A flight controller of 87 g, 46 x 72 mm in plan, has to sit over the open middle of a drone's centre deck. Design the tray that carries it; we build 400 drones a year.

Measure from the middle of the opening, with y fore and aft. The opening is 116 mm long and 116 mm wide. The deck has four M3 clearance holes at (±16, ±64), with nuts underneath. The controller stands on a stuck-down pad in the middle of the tray.

Leads of up to 4.2 mm rise through the opening at x = -41 and x = 42, and need room to pass. A receiver stands on the deck from y = -71 forward. The worst load is a landing at 3 g. The controller holds the drone's gyros, and the two-bladed rotors turn at 3,160 rpm in hover and 4,400 rpm at full thrust. The tray is under a cover, but the air there can be damp.

This tray is a short bridge with almost no load. At 3 g the controller weighs 2.6 N; over the 128 mm between the screws that gives 82 N mm. Even a section 52 mm wide and 2 mm thick sees only 2.4 MPa, so stiffness sets the material and the thickness.

For mass and price I would take 2 mm phenolic laminate, at about 20 g. But at 7 GPa it gives only 5.6 N/mm between hinged ends, so with the controller the tray resonates at about 38 Hz, and at about 76 Hz if its ends are clamped; the rotors turn at 53 to 73 Hz, right between, and shake the gyros. Damp makes the laminate softer still. Aluminium 2 mm thick weighs 39 g, but with hinged ends it resonates at about 114 Hz, between the 105 Hz and the 147 Hz at which the blades pass in hover and at full thrust.

So I chose aluminium 6061-T6, 3 mm thick, routed from sheet: even with hinged ends that gives 185 N/mm and about 200 Hz, above the 147 Hz. The tray weighs 58 g.

The width of 52 mm gives the controller 3 mm on each side and leaves 32 mm of open deck beside it for the leads. The length of 140 mm puts 6 mm of material beyond the screws' centres, and stops 1 mm short of the receiver. The four holes are 3.4 mm, and the corners have a 6 mm radius.

The part in build123d (millimetres):

```python
"""Controller tray."""

from build123d import *

CLEAR = {2.5: 2.9, 3: 3.4, 4: 4.5, 5: 5.5, 6: 6.6}  # clearance holes by screw
TRAY_T = 3  # aluminium; so thick, it resonates above the rate at which the blades pass
TRAY, TRAY_SCREWS = (52, 140), [(x, y) for x in (-16, 16) for y in (-64, 64)]


def holes(points, d):
    """Round faces at these points, to be taken out of a sketch."""
    return [Pos(x, y) * Face(Wire.make_circle(d / 2)) for x, y in points]


with BuildPart() as tray:
    with BuildSketch():
        RectangleRounded(*TRAY, 6)
        add(holes(TRAY_SCREWS, CLEAR[3]), mode=Mode.SUBTRACT)
    extrude(amount=TRAY_T)

result = tray.part
```
